A robot tool changer centres on two of these and passes its twist through them. Datum: the lock's own axis, with z = 0 on the coupling face.

- Above the face it enters a 50 mm socket, 24 mm deep, up to 0.5 mm off centre, many times a day. A ball cage needs the inside free to 46 mm.
- Side load: 13.2 kN, at z = 11.5.
- Below is an aluminium seat: 54 mm mouth to z = -2, M52 × 1.5 to -9, relief to -12, 49 mm bore to a floor at -30 with a 13 mm hole.
- A boss is clamped inside afterwards with 24 kN or more. It has a 28 mm shoulder at z = -6, a 20 mm pilot down to -13 and an M12 stud below that.
- It must be fitted and removed from above, tightened with 200 N m.
- Quantity: 400 a year.

Repeated entry asks for a hard outside, while the thread should stay tough. So I turn it from 16MnCr5, case-harden it above the thread, and grind it.

The socket and the cage leave a 2 mm wall. Its 302 mm² carry 13.2 kN at 44 MPa of mean shear. The top edge tapers in by 0.7 mm a side over 2 mm, which covers the 0.5 mm error.

The sleeve must stand on the floor, where the boss clamps it. The collar therefore stops 0.3 mm short of the bottom of its mouth. A ground pilot of 48.98 mm centres it in the 49 mm bore, because a thread alone would leave it loose sideways.

The lower part is nearly solid, with a 20 mm bore for the boss's pilot. Below z = -14 it has a broached 17 mm hexagon. A key turns the sleeve there before the boss goes in, and the M12 stud later passes through the same hole.

CAD program (CadQuery, mm):

```python
"""Locking sleeve."""

import math

import cadquery as cq

EDGE = 0.4
SEAT_D, SEAT_DEPTH, MOUTH_D, MOUTH_DEPTH = 49, 30, 54, 2
SEAT_THREAD = 52
SEAT_THREAD_END = 9
SLEEVE_D, SLEEVE_H, SLEEVE_BORE, COLLAR_D = 50, 23, 46, MOUTH_D - 0.3
SLEEVE_PILOT, SLEEVE_WELL, SLEEVE_FLOOR = SEAT_D - 0.02, 42, 6
SLEEVE_NECK, SLEEVE_NECK_W, SLEEVE_NECK_R = 49.6, 2.5, 1
DRIVE_AF, DRIVE_PILOT, DRIVE_Z = 17, 17.5, -14  # the sleeve takes an ISO 2936 hexagon key before the boss goes in
SOCKET_CORNER = 0.6
PILOT_D = 20
COLLAR_Z = 0.3 - MOUTH_DEPTH
SLEEVE_THREAD_Z = (COLLAR_Z - SLEEVE_NECK_W, -SEAT_THREAD_END - 2)
SLEEVE_TOP = [(SLEEVE_D / 2 - 0.7, SLEEVE_H), (SLEEVE_D / 2, SLEEVE_H - 2), (SLEEVE_D / 2, 0.8), (SLEEVE_D / 2 + 0.8, 0),
              (COLLAR_D / 2 - EDGE, 0), (COLLAR_D / 2, -EDGE), (COLLAR_D / 2, COLLAR_Z)]
SLEEVE_FOOT = [(SEAT_THREAD / 2, SLEEVE_THREAD_Z[1] + 1.5), (SLEEVE_PILOT / 2, SLEEVE_THREAD_Z[1]), (SLEEVE_PILOT / 2, 1 - SEAT_DEPTH),
               (SLEEVE_PILOT / 2 - 1, -SEAT_DEPTH)]
SLEEVE_INSIDE = [(SLEEVE_BORE / 2 + 0.4, SLEEVE_H), (SLEEVE_BORE / 2, SLEEVE_H - 1.5), (SLEEVE_BORE / 2, 2), (SLEEVE_WELL / 2, 0),
                 (SLEEVE_WELL / 2, -SLEEVE_FLOOR, 1), (PILOT_D / 2 + 0.8, -SLEEVE_FLOOR), (PILOT_D / 2, -SLEEVE_FLOOR - 0.8),
                 (PILOT_D / 2, DRIVE_Z, 0.5), (DRIVE_PILOT / 2, DRIVE_Z), (DRIVE_PILOT / 2, -SEAT_DEPTH)]


def outline(points):
    """A polygon whose corners are rounded where they carry a third number."""
    corners = [p[:2] for p in points]
    sketch = cq.Sketch().polygon(corners + corners[:1])
    for x, y, radius in (p for p in points if len(p) == 3):
        sketch = sketch.reset().vertices(cq.selectors.NearestToPointSelector((x, y, 0))).fillet(radius)
    return sketch.reset()


def socket(across, depth):
    return (
        cq.Workplane("XY")
        .polygon(6, across / math.cos(math.pi / 6))
        .extrude(-depth)
        .edges("|Z")
        .fillet(SOCKET_CORNER)
    )


neck = [(SLEEVE_NECK / 2, COLLAR_Z, SLEEVE_NECK_R), (SLEEVE_NECK / 2, SLEEVE_THREAD_Z[0], SLEEVE_NECK_R), (SEAT_THREAD / 2, SLEEVE_THREAD_Z[0])]
sleeve = (
    cq.Workplane("XZ")
    .placeSketch(outline(SLEEVE_TOP + neck + SLEEVE_FOOT + SLEEVE_INSIDE[::-1]))
    .revolve(360, (0, 0, 0), (0, 1, 0))
    .cut(socket(DRIVE_AF, SEAT_DEPTH))
)

result = sleeve
```
